Behind the motor of a robot joint, one plate supports the rotor's rear bearing and carries the brake and the drive electronics.

Datum: the housing seat on the joint axis, z away from the motor. The housing's bore is 98.04 mm, with four M3 threads at radius 45.8, at 50°, 130°, 230° and 310°.

- Bearing 42 mm outside and 7 mm wide, from z = 0. Its outer ring must slide; a wave washer, 1.2 mm high when fitted, presses it with 220 N.
- Brake solenoid: M8 × 0.5 stub, 3 mm long, at radius 31, -24°. Its pin takes 65 N sideways.
- Three M3 board spacers at radius 42: 75°, 210°, 285°.
- M2.5 wire post at radius 45.8, 0°.
- Motor leads in an 8 mm bush at radius 35, 28°.

Windings end 2 mm below the seat. A circlip on the 30 mm shaft starts at z = 10.5. 150 a year.

Everything here hangs on the bearing's centre, so bearing bore and outer rim are turned from one piece of 6061-T6. The rim is 98 mm, 0.02 mm clear of the housing on the radius, and centres the rotor.

The disc is 4 mm thick. That gives the solenoid's 3 mm stub six turns of its 0.5 mm thread, and the other loads are small.

A 7 mm bearing and its washer don't fit into 4 mm, so a hub 46 mm across rises round them. Its bore leaves the bearing 0.005 mm on the radius, enough to slide. A lip 1.5 mm thick and 37 mm inside closes the hub and backs the wave washer. The hub ends at z = 9.7, 0.8 mm short of the circlip.

The remaining holes go through the disc and are drilled and tapped in a jig. The plate sits inside the sealed joint and is left bare.

The model, in CadQuery:

```python
"""Large rear plate. The housing seat, z = 0 in the brief, lies at z = 92 here."""

import math
import cadquery as cq

EDGE = 0.3  # lead-in on turned corners
PRESS = 0.01
BEARING = (15, 21, 57, 64)
PLATE = (18.5, 49, 92, 96)
PLATE_R = 45.8
SCREW = 3
BRAKE_R = 31
LEAD_R = 35
SPACER_R = 42
PRELOAD = 1.2  # fitted height of the wave washer behind the rear rotor bearing
PLATE_ANGLES, SPACER_ANGLES = (50, 130, 230, 310), (75, 210, 285)
BRAKE_ANGLE = -24
LEAD_ANGLE = 28
CLEARANCE = {3: 3.4}


def polar(r, angle):
    return r * math.cos(math.radians(angle)), r * math.sin(math.radians(angle))


# The wave washer is 3 high when free, and presses the bearing's sliding outer ring with 220 N.
r0, r1, z0, z1 = PLATE
seat = z0 + BEARING[3] - BEARING[2] + PRELOAD
bore, hub = BEARING[1] + PRESS / 2, BEARING[1] + 2
top = seat + 1.5

# Half of the section, from (r, z) points, with a chamfer on each square outside corner
plate = (
    cq.Workplane("XZ")
    .polyline([
        (bore + EDGE, z0), (r1 - EDGE, z0),
        (r1, z0 + EDGE), (r1, z1 - EDGE),
        (r1 - EDGE, z1), (hub, z1),
        (hub, top - EDGE), (hub - EDGE, top),
        (r0 + EDGE, top), (r0, top - EDGE),
        (r0, seat + EDGE), (r0 + EDGE, seat),
        (bore, seat), (bore, z0 + EDGE),
    ])
    .close()
    .revolve(360, (0, 0, 0), (0, 1, 0))
)

# Clearance holes, tapped holes at their thread diameter, and the hole for the leads
holes = (
    cq.Workplane("XY", origin=(0, 0, z0 - 1))
    .pushPoints([polar(PLATE_R, a) for a in PLATE_ANGLES]).circle(CLEARANCE[SCREW] / 2)
    .pushPoints([polar(SPACER_R, a) for a in SPACER_ANGLES]).circle(SCREW / 2)
    .pushPoints([(PLATE_R, 0)]).circle(2.5 / 2)
    .pushPoints([polar(BRAKE_R, BRAKE_ANGLE), polar(LEAD_R, LEAD_ANGLE)]).circle(8 / 2)
    .extrude(z1 - z0 + 2)
)

result = plate.cut(holes)
```
